A servo motor's rotor core carries ten permanent magnets and closes their magnetic circuit. It is built up from thin sheets to limit eddy currents, and this is one sheet.

- Shaft: 36.08 mm, knurled; the whole core goes on in one press stroke.
- Magnets: ten, evenly spaced, 19 mm wide with flat backs 34 mm from the axis. They are bonded on and need locating sideways.
- Core length: 48 mm, from 96 sheets.
- Sheets must line up with each other before pressing.
- Load: 21.5 N m peak over the whole core, at up to 3000 r/min.
- Quantity: 1.92 million sheets a year.

M400-50A sheet, 0.5 mm thick, gives 96 to the core. At 1.92 million a year it is stamped, and a compound die cuts bore, holes and outline in one stroke, so they are true to each other.

The outline has ten flats at 34 mm. Between them stand nibs 1 mm high, which leave each magnet 0.1 mm at either side. They locate it while the bond sets.

The 36 mm bore grips the shaft by 0.08 mm. Between bore and flats lie 16 mm of steel. Half a magnet's flux, 9.5 mm at about 1 T, loads that to 0.6 T, so two 4 mm holes at radius 26 mm do no harm. They take the stacking pins. Small grooves in every other nib hold the weld seams that make the pack, below the magnets' outline.

The model, in CadQuery:

```python
"""Rotor lamination. Ten flats for the magnets, with a nib between each two."""

import math
import cadquery as cq

SHEET_T = 0.5
CORE_D = 36
POLES = 10
CORE_FLAT = 34
MAGNET_W = 19
NIB_H = 1
NIB_PLAY = 0.1
STACKING_R, STACKING_D, CORE_WELD_R = 26, 4, 0.7


def polar(r, angle):
    return r * math.cos(math.radians(angle)), r * math.sin(math.radians(angle))


half = MAGNET_W / 2 + NIB_PLAY
seat = [(CORE_FLAT + NIB_H, -half), (CORE_FLAT, -half), (CORE_FLAT, half), (CORE_FLAT + NIB_H, half)]
outline = [
    polar(math.hypot(x, y), math.degrees(math.atan2(y, x)) + 360 / POLES * k)
    for k in range(POLES)
    for x, y in seat
]
nib_r = cq.Vector(*seat[-1]).dot(cq.Vector(*polar(1, 180 / POLES)))

sheet = cq.Workplane("XY").circle(CORE_D / 2).polyline(outline).close().extrude(SHEET_T)
# The sheets are stacked on two pins, and welded into one pack along grooves in every other nib
sheet = sheet.polarArray(STACKING_R, 0, 360, 2).circle(STACKING_D / 2).cutBlind(SHEET_T)
sheet = sheet.polarArray(nib_r, 180 / POLES, 360, POLES // 2).circle(CORE_WELD_R).cutBlind(SHEET_T)

result = sheet
```
